- Lower shell of a watertight antenna buoy on a winch tether. Two a year.
- Datum: root of the rubber tip, buoy's axis; z up.
- Docking seat: a 45 degree cone that touches from 6 to 10 radius, z = 1 to 5. The cup round it is 55 inside at z = 26 and 62 at its rim.
- Rubber boot: its stem needs a 4 mm hole, 12 deep; its face is 10 across.
- Tether: 1.2 mm, pull up to 24 N, to be tied off inside and renewable.
- Ballast: 55 g, about 11 cm³, cast in as low as possible.
- Upper shell: starts at z = 37, 58.2 across. Bore 55 to z = 46, narrowing to 52 at z = 50. Three radial 2.9 mm tapping screws at z = 43, at 90, 210 and 330 degrees.
- Seal: O-ring 46 x 3. The shells must come apart again.
- Receiver: 11 x 4 x 18, against the side at 90 degrees.
- Depth: 3 m.

The shell starts as a 45 degree cone, which matches the seat and also prints on its tip without support. It is PETG, printed solid and sealed with epoxy paint. The 1.8 mm wall thins to about 1.3 mm near z = 26, and at 3 m it sees only 0.6 MPa there (0.03 x 26 / 1.3).

A central tube takes boot and tether and rises 5 mm above the cast ballast. A 2 mm hole across it is the eye for the tether's cord: the cord, taken as 0.4 mm thick, bears on 1.9 mm² of the two 2.4 mm walls, so 24 N presses with 12.5 MPa, about a quarter of PETG's strength. The knot stays within reach, so the tether can be renewed.

The O-ring sits on a 47 mm groove and is 53 mm across. It passes the screw holes in the 55 mm mouth untouched, and is squeezed 17% only in the 52 mm bore. The groove's roof slopes at about 45 degrees to print unsupported.

Three ribs, 6.5 mm wide, take the screws, and one carries the receiver. Two notches at the joint let a blade prise the shells apart.

The model, in build123d:

```python
"""Buoy bottom."""

from build123d import *

FILAMENT_SLIP = 0.5
LEAD_IN = 0.4
TETHER_D = 1.2
BUOY_TIP_R = 5
BOOT_BORE = 4
BOOT_STEM_L = 12
BOOT_TUBE_D = 7.2
TUBE_RISE, EYE_RISE, EYE_D = 5, 2, 2  # over the keel; the tether's cord is tied through the eye
BUOY_LOWER = [(17, 12), (24.5, 23), (27.6, 31), (29.1, 37)]  # radius, height
BUOY_UPPER = [(29.1, 37), (30.7, 50), (31, 61), (30.2, 74), (28.6, 86), (23.8, 99), (16.8, 107.5), (10.5, 111)]
BUOY_SPLIT = BUOY_UPPER[0][1]
BUOY_WALL, BUOY_SPIGOT_TOP, PRY_NOTCH = 1.8, 60, (3, 8, 1.5)
BUOY_MOUTH, BUOY_BORE, BUOY_CONE = 55, 52, (46, 50)  # the O-ring passes the screw holes in the wide mouth, and is squeezed only beyond the cone
ORING_SEAT_D = 47
ORING_GROOVE_W = 4
ORING_Z = 54
BUOY_SCREW_Z, BUOY_SCREW_R, BUOY_SCREW_ANGLES, BUOY_PILOT, RIB_R, RIB_W = 43, 29.6, (90, 210, 330), 2.3, 18, 6.5
BUOY_SCREW_L = 9.5
KEEL = [(5, 3), (15, 13), (21, 21)]  # radius, height
KEEL_TOP = KEEL[-1][1]
AT_BUOY_SCREWS = [Rot(0, 0, a) * Pos(BUOY_SCREW_R, 0, BUOY_SCREW_Z) * Rot(0, 90, 0) for a in BUOY_SCREW_ANGLES]

register, spigot, groove, top = (BUOY_MOUTH - FILAMENT_SLIP) / 2, (BUOY_BORE - FILAMENT_SLIP) / 2, ORING_SEAT_D / 2, BUOY_SPIGOT_TOP
inner, low, high = groove - BUOY_WALL, ORING_Z - ORING_GROOVE_W / 2, ORING_Z + ORING_GROOVE_W / 2  # the groove's roof slopes, to print unsupported
inside, tube, bore = [KEEL[-1], *[(r - BUOY_WALL, z) for r, z in BUOY_LOWER[1:3]]], BOOT_TUBE_D / 2, BOOT_BORE / 2
with BuildPart() as shell:
    with BuildSketch(Plane.XZ):
        with BuildLine():
            Polyline(*KEEL[::-1], (tube, KEEL[0][1]), (tube, KEEL_TOP + TUBE_RISE), (TETHER_D, KEEL_TOP + TUBE_RISE), (TETHER_D, BOOT_STEM_L + 2), (bore, BOOT_STEM_L + 1), (bore, LEAD_IN), (bore + LEAD_IN, 0), (BUOY_TIP_R, 0), BUOY_LOWER[0])
            Spline(*BUOY_LOWER, tangents=((1, 1), (0.2, 1)))
            Polyline(BUOY_LOWER[-1], (register, BUOY_SPLIT), (register, BUOY_CONE[0] - 0.5), (spigot, BUOY_CONE[1] - 0.5), (spigot, low), (groove, low), (groove, high - 0.5), (spigot, high + 1.7),
                     (spigot, top - 1), (spigot - 0.6, top), (inner, top), (inner, BUOY_CONE[1]), (register - BUOY_WALL, BUOY_CONE[0] - 1), (register - BUOY_WALL, BUOY_SPLIT - 3), inside[-1])
            Spline(*inside)
        make_face()
    revolve(axis=Axis.Z)
    for angle in BUOY_SCREW_ANGLES:  # ribs take the screws; one carries the receiver
        with BuildSketch(Plane.XZ.rotated((0, 0, angle))):
            Polygon((RIB_R, KEEL[1][1] + 2), *[(r - BUOY_WALL / 2, z) for r, z in BUOY_LOWER[1:3]], (register - 1, BUOY_SPLIT), (register - 1, BUOY_CONE[0]), (inner + 1, BUOY_CONE[1]), (RIB_R, BUOY_CONE[1]), align=None)
        extrude(amount=RIB_W / 2, both=True)
    with Locations(*AT_BUOY_SCREWS):
        Hole(BUOY_PILOT / 2, BUOY_SCREW_L + 1)
    with Locations(Plane((0, 0, KEEL_TOP + EYE_RISE), z_dir=(1, 0, 0))):  # the eye takes the winch's pull
        Cylinder(EYE_D / 2, BOOT_TUBE_D + 1, mode=Mode.SUBTRACT)
    with Locations((0, 0, BUOY_SPLIT)):  # a blade prises the top off here
        with PolarLocations(register + 0.2, 2):
            Box(*PRY_NOTCH, align=(Align.MIN, Align.CENTER, Align.MAX), mode=Mode.SUBTRACT)

result = shell.part
```
